Fine adjusting screws, M5 x 0.5 and 6 mm long, centre an objective in an aluminium neck, and each needs a durable thread in the neck's wall. The wall has a 7 mm hole; measured from the beam axis, its outer face is at 19.5 mm and its inner face, flat round the hole, at 14.8 mm, while the moving slide inside comes out to 13.75 mm. The screw is pushed outward with up to 35 N and turned with up to 0.2 N·m, and the part can be put in from the inside. Each head has two such screws, which makes 600 bushes a year.

A pitch of 0.5 mm that is turned often would wear quickly in aluminium. The thread sits in a brass bush instead, on which a stainless screw runs smoothly.

The thrust always points outward, so the flange is on the inside. It is 8 mm across and 0.8 mm thick and rests on the wall's inner face. The adhesive round the 6.96 mm body then carries only the key's torque: 200 N·mm at 3.5 mm radius over about 100 mm² is 0.6 MPa.

At 5.5 mm long the bush ends flush outside and gives about ten turns of thread. Inside it stops at 14 mm, 0.25 mm short of the slide at its furthest. A 0.4 mm chamfer leads the screw in. Seat, mouth and thread are turned in one chucking.

The part in CadQuery (millimetres):

```python
"""Neck bush.

The origin is at the middle of its outer end, 19.5 from the beam axis; z points outward, away from that axis.
"""

import cadquery as cq

PLAY = 0.04
LEAD_IN = 0.3
N_THREAD = 5
N_BUSH_D = 7
N_BUSH_L = 5.5
N_MOUTH = 0.4
N_FLANGE_D = 8
N_FLANGE_T = 0.8


def neck_bush_profile():
    a, r, flange, land = N_THREAD / 2, (N_BUSH_D - PLAY) / 2, N_FLANGE_D / 2, N_FLANGE_T - N_BUSH_L
    return [(a, -N_MOUTH), (a + N_MOUTH, 0), (r - LEAD_IN / 2, 0), (r, -LEAD_IN), (r, land), (flange, land), (flange, -N_BUSH_L), (a, -N_BUSH_L)]


bush = cq.Workplane("XZ").polyline(neck_bush_profile()).close().revolve(360, (0, 0, 0), (0, 1, 0))

result = bush
```
